Six suction cups hold the pane on a glass lifter. Each sits on a sprung stem and must tip and give a little, so that all six meet the glass. The hub joins cup to stem; 900 a year.

Datum: the cup plate's back face, on the stem's axis.
- Cup plate: flat to 116 mm across, four M6 threads on a 90 mm circle.
- Stem: 25 mm, in a spherical bearing of 42 mm outside and 16 mm width. The bearing's outer end is 60 mm from the datum, and a spring presses on it there.
- Stem tip: at rest 20 mm from the datum, with a 38 mm cap 5 mm thick and a screw head 5.5 mm high.
- Tip 4° any way; give at least 8 mm.
- Load: 2 kN, along or across the stem.
- It hangs at the boom's tip, so weight counts. Rain.

Everything here is round about one axis, so the hub is turned from a slug of 6061-T6, drilled and black anodised. Aluminium keeps the boom's tip light, and 2 kN asks little of it.

The body is 54 mm across, leaving a 6 mm wall round the bearing, which is pressed into a seat 0.03 mm under size. A flange of 114 × 8 mm spreads the load on the cup plate and takes the four screws.

Past the bearing a web has a 31 mm bore. At 4° the stem moves 2.2 mm sideways at the web's far end, and there are 3 mm. The same web stops the 38 mm cap, so the cup cannot leave the stem: 2 kN on that ring is about 5 MPa.

A counterbore of 46 mm, 20 mm deep, houses cap and screw. With 10.5 mm of hardware in it, the cup can give 9.5 mm when straight. At 8 mm of give the cap would touch the side of a 44 mm counterbore at 3.9°, just short of the 4° asked. The cap's 11 mm hole also lets it sit 0.5 mm off centre on its M10 screw, and then it would touch at 3.2°. Hence the 46 mm: at 4° the cap's edge reaches at worst 22.6 mm from the axis, and has 23 mm. That leaves a 4 mm wall round the counterbore, which 2 kN across the bearing loads to about 12 MPa.

CAD program (OpenSCAD, mm):

```openscad
// Cup hub. Rocks 4 degrees on its ball, which slides on the stem against the spring; the cap on the stem's tip lies in its counterbore.
// Z = 0 is the bearing's outer end; Z runs toward the cup plate, whose back face, the datum, is at Z = 60.

$fn = 180;
eps = 0.01;

BEARING_FIT = 0.03;
CLEAR_6 = 6.6;
STEM_D = 25;
CUP_STEM_L = 173;
CUP_HUB_L = 60;
CUP_HUB_STANDOFF = 125;
CUP_BOLT_R = 45;
CUP_BALL_D = 42;  // GE 25 spherical plain bearing
CUP_BALL_W = 16;

CUP_GUIDE = CUP_STEM_L - CUP_HUB_STANDOFF - 8;

seat = (CUP_BALL_D - BEARING_FIT) / 2;
web = STEM_D / 2 + 3;
face = CUP_HUB_L;

difference() {
    rotate_extrude()
        polygon([
            [seat + 0.8, 0], [26, 0], [27, 1], [27, face - 8],
            [56, face - 8], [57, face - 7], [57, face],
            [23, face], [23, CUP_GUIDE], [web, CUP_GUIDE],  // the counterbore clears the tipped cap, also off centre
            [web, CUP_BALL_W + 5], [web + 2, CUP_BALL_W + 3], [web + 2, CUP_BALL_W],
            [seat, CUP_BALL_W], [seat, 0.8]
        ]);

    for (a = [45 : 90 : 315])
        rotate([0, 0, a])
            translate([CUP_BOLT_R, 0, face - 8 - eps])
                cylinder(d = CLEAR_6, h = 8 + 2 * eps);
}
```
